Between a motor's terminal box and the flat iron seat below it, dust and splash must stay out of the lead holes. Cast stops round the screws hold the two faces 1.3 mm apart. Measured from the seat's front edge and the centre line, the stops are 10 mm across and lie 17 and 37 mm back, 51 mm to each side. A grommet lip of 21 mm lies 18.5 mm back and 12 mm to one side, and a 7 mm cable bush 37.5 mm back and 30 mm to the other. The seat is 46 mm deep, and rails under the box limit the width to 124 mm. The iron may reach 85 °C; the works needs 2,000 a year.

The stops fix the gap, so the seal must be soft enough to close it without lifting the box off them. Closed-cell EPDM foam does this and stands the heat. At 2 mm thick it is squeezed by 0.7 mm, or 35%, which also takes up unevenness in the cast and painted face.

It is one flat piece, 43 x 121 mm, cut on a steel-rule die together with its holes. The width leaves 1.5 mm to each rail, so the foam can spread.

Every hole is 0.4 mm larger than what passes through it: 10.4 mm for the stops, 21.4 mm for the grommet and 7.4 mm for the bush. No foam gets caught on a stop, where it would hold the box up and break the metal contact. The narrowest land, beside the rear stops, is still 3.3 mm wide.

The part in build123d (millimetres):

```python
"""Box gasket, as cut, with its underside on z = 0.

x runs forward and y across from the centre line; the seat's front edge lies at x = 78.5.
"""

from build123d import *

GASKET_T = 2
FRONT_L, HOUSING_L, REAR_L, BLOWER_L = 63, 195, 46, 111
HOUSING_Z = -FRONT_L
REAR_Z = HOUSING_Z - HOUSING_L
BLOWER_Z = REAR_Z - REAR_L
BOX_SCREW_OFF = 51
BOX_SCREW_Z = (-17, -37)
POWER_WAY = (12, -18.5, 13)
SIGNAL_WAY = (-30, -37.5, 8)
GUARD_T = 3
FAN_Z = BLOWER_Z - BLOWER_L + GUARD_T
FAN_LEAD_Z = FAN_Z + 10
BUSH_D = 7
BOX_X = -336.5
GROMMETS = {16: (12, 21, 2), 8: (5, 12, 1.8)}  # hole: bore, and the lips' diameter and thickness
BOX_PAD_D = 10
PAD_PLAY = 0.4
BOX_SEAT_X = (33, 76)
BOX_GASKET_W = 121
BOX_SCREWS = [(REAR_Z + z - BOX_X, side * BOX_SCREW_OFF) for z in BOX_SCREW_Z for side in (1, -1)]
BOX_WAYS = [(REAR_Z + POWER_WAY[1] - BOX_X, POWER_WAY[0], 16), (REAR_Z + SIGNAL_WAY[1] - BOX_X, SIGNAL_WAY[0], BUSH_D), (FAN_LEAD_Z - BOX_X, 0, 8)]


def outline(corners, plane=Plane.XY):
    """A face through corners (x, y) or (x, y, radius)."""
    if sum(a[0] * b[1] - a[1] * b[0] for a, b in zip(corners, corners[1:] + corners[:1])) < 0:
        corners = corners[::-1]
    with BuildSketch(plane) as face:
        Polygon(*[c[:2] for c in corners], align=None)
        for x, y, *radius in corners:
            if radius and radius[0]:
                fillet(face.vertices().sort_by_distance((x, y, 0))[0], radius[0])
    return face.sketch


def mirrored(half):
    return half + [(x, -y, *radius) for x, y, *radius in half[::-1]]


def box_gasket_outline():
    return mirrored([(x, BOX_GASKET_W / 2, 2) for x in BOX_SEAT_X])


def box_gasket_holes():
    (*power, grommet), (*signal, bush) = BOX_WAYS[:2]
    return [(*power, GROMMETS[grommet][1] + PAD_PLAY), (*signal, bush + PAD_PLAY)] + [(x, y, BOX_PAD_D + PAD_PLAY) for x, y in BOX_SCREWS]


with BuildPart() as gasket:
    extrude(outline(box_gasket_outline()), GASKET_T)
    for x, y, diameter in box_gasket_holes():
        with Locations((x, y)):
            Hole(diameter / 2)

result = gasket.part
```
